A toy robot has two ball-shaped eyes, one at the end of each side stalk. Design the ball; a separate flat face closes its front.

Requirements:
- 15 mm ball. Datum at its centre, z toward the face, x away from the stalk.
- The stalk arrives along x from the −x side. Its shoulder touches the ball at x = −7.5, and a peg 2.4 mm across reaches 2.6 mm further.
- The face has a rim 12.3 mm across, seated at z = 3.7, and a spigot 10.3 mm across and 2.2 mm deep behind it.
- Both joints are permanent.
- The stalk yields at about 7 N across it, so a blow from the front or above loads the ball's joint no further.
- Low weight, since it sits high on a balancing toy.
- 600,000 a year, for indoor use.

A solid 15 mm ball would be heavy and would sink as it cools. I mould a hollow one in ABS, open toward the face. Its wall is 1.3 mm at the opening, 1.6 mm at the back and about 2.4 mm at the equator, where the stalk enters.

Cutting the ball at z = 3.7 leaves a flat 13 mm across, so the 12.3 mm face sits just inside its edge. The bore is 10.4 mm there, which leaves 0.05 mm for glue all round the spigot. Below the spigot it narrows slightly and ends in a round floor.

The stalk's socket is a 2.5 mm hole through the side wall, with the same gap for glue. It lies across the mould's opening direction, so a slide forms it. The parting runs round the ball's equator.

The part in build123d (millimetres):

```python
"""Eye. A hollow ball, open toward +z, with the socket for its stalk toward -x."""

import math
from build123d import *

STALK_PEG_D = 2.5
EYE_D = 15
EYE_CUT = 3.7
EYE_BORE, FACE_SPIGOT = 10.4, 2.2


def rod(a, b, d):
    return Solid.make_cylinder(d / 2, math.dist(a, b), Plane(a, z_dir=Vector(b) - Vector(a)))


def eye_socket():
    return rod((-EYE_D, 0, 0), (-EYE_BORE / 2 + 0.5, 0, 0), STALK_PEG_D)


with BuildPart() as eye:
    Sphere(EYE_D / 2, rotation=(0, 0, 90))
    split(bisect_by=Plane.XY.offset(EYE_CUT), keep=Keep.BOTTOM)
    with BuildSketch(Plane.YZ):
        with BuildLine():
            side = Polyline((0, EYE_CUT), (EYE_BORE / 2, EYE_CUT), (EYE_BORE / 2, EYE_CUT - FACE_SPIGOT), (EYE_BORE / 2 - 0.1, -0.8))
            floor = RadiusArc(side @ 1, (0, -0.7 - EYE_BORE / 2), EYE_BORE / 2 - 0.1)
            Line(floor @ 1, side @ 0)
        make_face()
    revolve(axis=Axis.Z, mode=Mode.SUBTRACT)
    add(eye_socket(), mode=Mode.SUBTRACT)

result = eye.part
```
